One of two uprights that carry a panel's breakers and live bars. Datum: x from the panel's centreline, y back from the breakers' seat, z up from the rail's foot.

- Breakers sit at y 0 from z 270 to 803. Their hooks pass round an edge at x 87 and grip from x 84, with a 1.7 mm slot.
- M5 screws from the front at x 90: z 26, 44, 77, 177, 260, 813.4, 833 and 851.
- Two M6 studs from the box at x 61, z 18 and 845, with nuts on both sides. Their seats are at y 69.5; leave 8 mm for a nut.
- An insulating post is screwed on from behind at x 61, z 900, with a 4.8 mm screw.
- A bare bar's edge is at x 62.5, y 8.5 to 14.5. A bare plate's back is at y 30, from z 875 up. Both need 12.7 mm to steel.
- Carries about 9 kg. Indoor. 12,000 a year.

Breakers in front and studs behind call for two flanges at different depths, so the section is a Z in 1.5 mm galvanised steel, 925 mm long. The web stands at x 75.5, which leaves 13 mm to the bare bar where 12.7 is needed. The rear flange turns inward to reach the studs and lies 60 mm behind the seat. That leaves 8 mm for the nut behind it.

The front flange reaches x 100 where things are screwed to it. Along the breakers it is cut back to 86.9, so that each hook grips 2.8 mm of it, with 0.2 play on the thickness.

Sheet this thin holds barely two M5 threads. Each of the eight holes is therefore drawn into a collar, 3.2 mm deep in all, which gives four.

Over the top 65 mm the front flange and most of the web are cut away to y 48. The bare plate then has 18 mm to the steel behind it and 15 to the full web below. A turret punches and draws everything in the flat, and a brake makes both folds.

The model, in build123d:

```python
"""Right rail. Z section. Breakers hook over the narrow part of the front flange; the web is cut down under the neutral."""

from math import atan2, cos, degrees, dist, radians, sin
from build123d import *

CUT, SIDES = Mode.SUBTRACT, (-1, 1)
M4 = 4
M5 = 5
CLEAR_48 = 5.3
COLLARS = {M4: 1.5, M5: 1.7}  # heights of drawn and tapped collars, which give sheet steel four threads
SHEET, BEND = 1.5, 1.5  # gauge and inner radius of all folded steel
HALF = SHEET / 2
PITCH, ROWS, ROWS_Z = 25.4, 21, 686.7
COLUMN_H = ROWS * PITCH
RAIL_DEPTH = 60
RAIL_WEB, RAIL_EDGE, RAIL_EAR, RAIL_FOOT = 75.5, 86.9, 100, 47
RAIL_Z0, RAIL_STEP, RAIL_Z1 = 150, 1010, 1075
EAR_X = 90  # screws in the rails' front flanges
STUD_X, STUD_ZS = 61, (168, 995)
BASE_H = 20
BASE_ZS = [ROWS_Z + s * (COLUMN_H + BASE_H) / 2 for s in SIDES]
BRACKET_ZS = (185, 992)
BRACKET_HOLES = (-9, 9)
NEUTRAL_Z = 1050
MAIN_Z = 277
PAN_HOLES = (-50, 50)


def front(y):
    """Sketch plane of x and z; it extrudes toward -y."""
    return Plane.XZ.offset(-y)


def plan(z):
    return Plane.XY.offset(z)


def turned(point, angle, centre=(0, 0)):
    """A point given from a centre, turned about it."""
    c, s = cos(radians(angle)), sin(radians(angle))
    return centre[0] + c * point[0] - s * point[1], centre[1] + s * point[0] + c * point[1]


def heading(start, end):
    return degrees(atan2(end[1] - start[1], end[0] - start[0]))


def outline(plane, corners):
    """A polygon; a corner's third number is its radius."""
    with BuildSketch(plane) as sketch:
        Polygon(*[c[:2] for c in corners], align=None)
        for radius in sorted({c[2] for c in corners if any(c[2:])}):
            vertices = sketch.vertices()
            fillet([min(vertices, key=lambda v: dist((v.X, v.Y), c[:2])) for c in corners if radius in c[2:]], radius)
    return sketch.sketch


def rect(plane, x0, x1, y0, y1, radius=0):
    with BuildSketch(plane) as sketch, Locations(((x0 + x1) / 2, (y0 + y1) / 2)):
        if radius:
            RectangleRounded(abs(x1 - x0), abs(y1 - y0), radius)
        else:
            Rectangle(abs(x1 - x0), abs(y1 - y0))
    return sketch.sketch


def discs(plane, diameter, centres=((0, 0),)):
    with BuildSketch(plane) as sketch, Locations(*centres):
        Circle(diameter / 2)
    return sketch.sketch


def strip(plane, path, thick=SHEET, radius=BEND):
    """The section of bent sheet about its middle line; a corner's third number is its own inner radius."""
    ways = [heading(a, b) for a, b in zip(path, path[1:])]
    faces = {1: [], -1: []}
    for point, before, after in zip(path, ways[:1] + ways, ways + ways[-1:]):
        turn = (after - before + 180) % 360 - 180
        inner = point[2] if len(point) == 3 else radius
        for side, corners in faces.items():
            corner = turned((0, side * thick / 2 / cos(radians(turn / 2))), before + turn / 2, point)
            corners.append((*corner, inner + thick * (side * turn < 0)) if abs(turn) > 0.01 else corner)
    return outline(plane, faces[-1] + faces[1][::-1])


web, back = RAIL_WEB + HALF, RAIL_DEPTH + HALF
ears = [*BASE_ZS, *(MAIN_Z + z for z in PAN_HOLES), *(z + dz for z in BRACKET_ZS for dz in BRACKET_HOLES)]
collars = [(EAR_X, z - RAIL_Z0) for z in ears]  # drawn and tapped
with BuildPart() as rail:
    extrude(strip(plan(0), [(RAIL_EAR, HALF), (web, HALF), (web, back), (RAIL_FOOT, back)]), RAIL_Z1 - RAIL_Z0)
    extrude(rect(front(SHEET), RAIL_EDGE, RAIL_EAR, *(ROWS_Z + s * COLUMN_H / 2 - RAIL_Z0 for s in SIDES)), SHEET, mode=CUT)
    extrude(rect(plan(RAIL_STEP - RAIL_Z0), RAIL_FOOT, RAIL_EAR, 0, RAIL_DEPTH - 12), RAIL_Z1 - RAIL_STEP, mode=CUT)
    extrude(discs(front(SHEET), M5 + SHEET, collars), -COLLARS[M5])
    extrude(discs(front(0), M5, collars), -SHEET - COLLARS[M5], mode=CUT)
    extrude(discs(front(RAIL_DEPTH), 7, [(STUD_X, z - RAIL_Z0) for z in STUD_ZS]), -SHEET, mode=CUT)
    extrude(discs(front(RAIL_DEPTH), CLEAR_48, [(STUD_X, NEUTRAL_Z - RAIL_Z0)]), -SHEET, mode=CUT)

result = rail.part
```
